Behind the debris tray of a floating pool skimmer, something must close the channel so that water leaves through the tray's filter, and also keep two chlorine tablets in the drawer below if the robot is tipped. Measured from the centreline, midlength and keel: wedge-shaped guides at x ±143 to ±148, y −58, run up from a floor at z 33, where they are 2.1 mm wide, to z 72, where they are 2.9 mm. The tray's rear wall tops out at y −56, z 29.5; the drawer's top is at z 36.5, y −168 to −68, with 76 mm tablets of 200 g, 25 mm thick, at x ±77.5; a rib of the deck comes down to z 110; a paddle turns aft of y −185.

It also holds a foam block of 274 × 60 × 30 mm, which lifts with up to 4.8 N. Chlorinated water must reach the tablets. Yearly need: 10,000.

One moulding can do all three jobs: a wall across the channel, a grille over the drawer, and cheeks that join them into an open box for the foam. I mould it in ASA, 1.8 mm thick but for the wall's edges.

The wall's edges are wedges, thin end down, 1.8 mm thick at the foot and 3.3 mm at the top, so it drops into the guides from above. A wall that filled the whole 77 mm between the guides' floors and the deck's rib at z 110 would hold the deck off the hull if it came out slightly tall, so its top is at z 109.5. The foam can lift it by that 0.5 mm before the rib stops it. Its lower edge reaches z 24 and laps the tray's wall by 5.5 mm, or 5 mm when lifted. The tray must slide, so a gap of about 1 mm stays there.

The grille lies at z 38.5, 2 mm over the drawer, or 2.5 mm when lifted. Twelve slots 16 mm wide let water through but hold a 25 mm thick tablet. The bars are 6 mm wide and 86 mm long. If one took a whole tablet, 2 N × 86 / 4 over a section modulus of 3.2 mm³ gives 13 MPa, which ASA carries. The cheeks slope down to a low lip aft, which saves plastic.

The box is open above, so the foam must be glued to the grille, or it floats out. It lies close behind the wall and leaves the aft 34 mm of each slot open to the water.

The part in build123d (millimetres):

```python
"""Bulkhead. It drops into a guide on each pontoon and laps the tray's rear wall. Its grille lies 2 over the drawer and keeps the tablets in their bays."""

from build123d import *

SEAM = 72
RIB_DRAFT = 0.01
BULKHEAD_Y, BULKHEAD_Z, BULKHEAD_X, BULKHEAD_T = -57.5, (24, 109.5), 147, 1.8  # its top has 0.5 of play under the deck's rib
GUIDE_X, GUIDE_Z, GRILLE_Y, GRILLE_Z, GRILLE_SLOT, GRILLE_PITCH = 143, 33, -162, 38.5, 16, 22  # its guides on the pontoons, and its grille over the tablets


def block(x, y, z, draft=0.0):
    """A block between pairs of limits, whose sides spread by draft for each mm of height."""
    with BuildPart() as part:
        for level in z:
            grow = 2 * draft * (level - z[0])
            with BuildSketch(Plane.XY.offset(level)), Locations((sum(x) / 2, sum(y) / 2)):
                Rectangle(abs(x[1] - x[0]) + grow, abs(y[1] - y[0]) + grow)
        loft(ruled=True)
    return part.part


def sharp(part, turn, where):
    """The edges whose middle passes the test, and whose faces meet at over 50 degrees: inside corners for a turn of -1, outside ones for 1."""
    sides = {}
    for face in part.faces():
        for edge in face.edges():
            if edge.length > 0.01 and where(edge @ 0.5):
                sides.setdefault(edge, []).append((face.normal_at(edge @ 0.5), edge % 0.5))
    return [edge for edge, pair in sides.items() if len(pair) == 2 and turn * pair[0][0].cross(pair[1][0]).dot(pair[0][1]) > 0.77]


def inside_corners(part, where=lambda p: True):
    return sharp(part, -1, where)


def outside_corners(part, where=lambda p: True):
    return sharp(part, 1, where)


def athwart(points, x):
    """A side view through (y, z) points, drawn across the hull between two x."""
    with BuildPart() as part:
        with BuildSketch(Plane.YZ.offset(x[0])):
            Polygon(*points, align=None)
        extrude(amount=x[1] - x[0], dir=(1, 0, 0))
    return part.part


def paired(*parts):
    return [p for part in parts for p in (part, part.mirror(Plane.YZ))]


def bulkhead_front(z):
    """The bulkhead's wall leans forward by its draft."""
    return BULKHEAD_Y + BULKHEAD_T / 2 + RIB_DRAFT * (z - SEAM)


def bulkhead_edge(x, z, t=0):
    """The bulkhead's rim, t thicker on each side: a wedge that goes thin end first into its guides."""
    back = lambda level: bulkhead_front(level) - BULKHEAD_T - 2 * RIB_DRAFT * (level - GUIDE_Z) - t
    return athwart([(back(z[0]), z[0]), *((bulkhead_front(level) + t, level) for level in z), (back(z[1]), z[1])], x)


def grille_box(t=0):
    """The open box that makes the bulkhead's wall, cheeks and grille, t inside its outer faces."""
    low = GRILLE_Z + t
    with BuildPart() as box:
        add(block((t + 2 - GUIDE_X, GUIDE_X - 2 - t), (GRILLE_Y + t, bulkhead_front(low) - t), (low, BULKHEAD_Z[1]), RIB_DRAFT))
        fillet(outside_corners(box.part, lambda p: p.Z < BULKHEAD_Z[1] - 1 and (t or p.Y < BULKHEAD_Y - 5)), 1.5 * BULKHEAD_T - t)  # outside, the wall runs on past the box
    return box.part


def over_cheeks():
    """The cheeks slope down from the wall to a low lip round the grille."""
    lip = GRILLE_Z + 7
    return athwart([(GRILLE_Y - 5, lip), (GRILLE_Y + 25, lip), (BULKHEAD_Y - 4, BULKHEAD_Z[1]), (GRILLE_Y - 5, BULKHEAD_Z[1])], (-160, 160))


reach = (BULKHEAD_Y - 10, GRILLE_Y + 8)
with BuildPart() as bulkhead:
    add([grille_box(), *paired(bulkhead_edge((GUIDE_X - 6, BULKHEAD_X), (GUIDE_Z, BULKHEAD_Z[1]))), bulkhead_edge((-BULKHEAD_X, BULKHEAD_X), (GUIDE_Z, GRILLE_Z))])
    add(block((0.5 - GUIDE_X, GUIDE_X - 0.5), (bulkhead_front(GUIDE_Z) - BULKHEAD_T, bulkhead_front(GUIDE_Z)), (GUIDE_Z, BULKHEAD_Z[0]), RIB_DRAFT))
    fillet(inside_corners(bulkhead.part, lambda p: p.Z > GRILLE_Z - 0.1), BULKHEAD_T / 2)
    add([grille_box(BULKHEAD_T), over_cheeks()], mode=Mode.SUBTRACT)
    with BuildSketch(Plane.XY.offset(GRILLE_Z)), Locations((0, sum(reach) / 2)), GridLocations(GRILLE_PITCH, 0, 12, 1):
        RectangleRounded(GRILLE_SLOT, reach[0] - reach[1], 4)
    extrude(amount=BULKHEAD_T, mode=Mode.SUBTRACT)

result = bulkhead.part
```
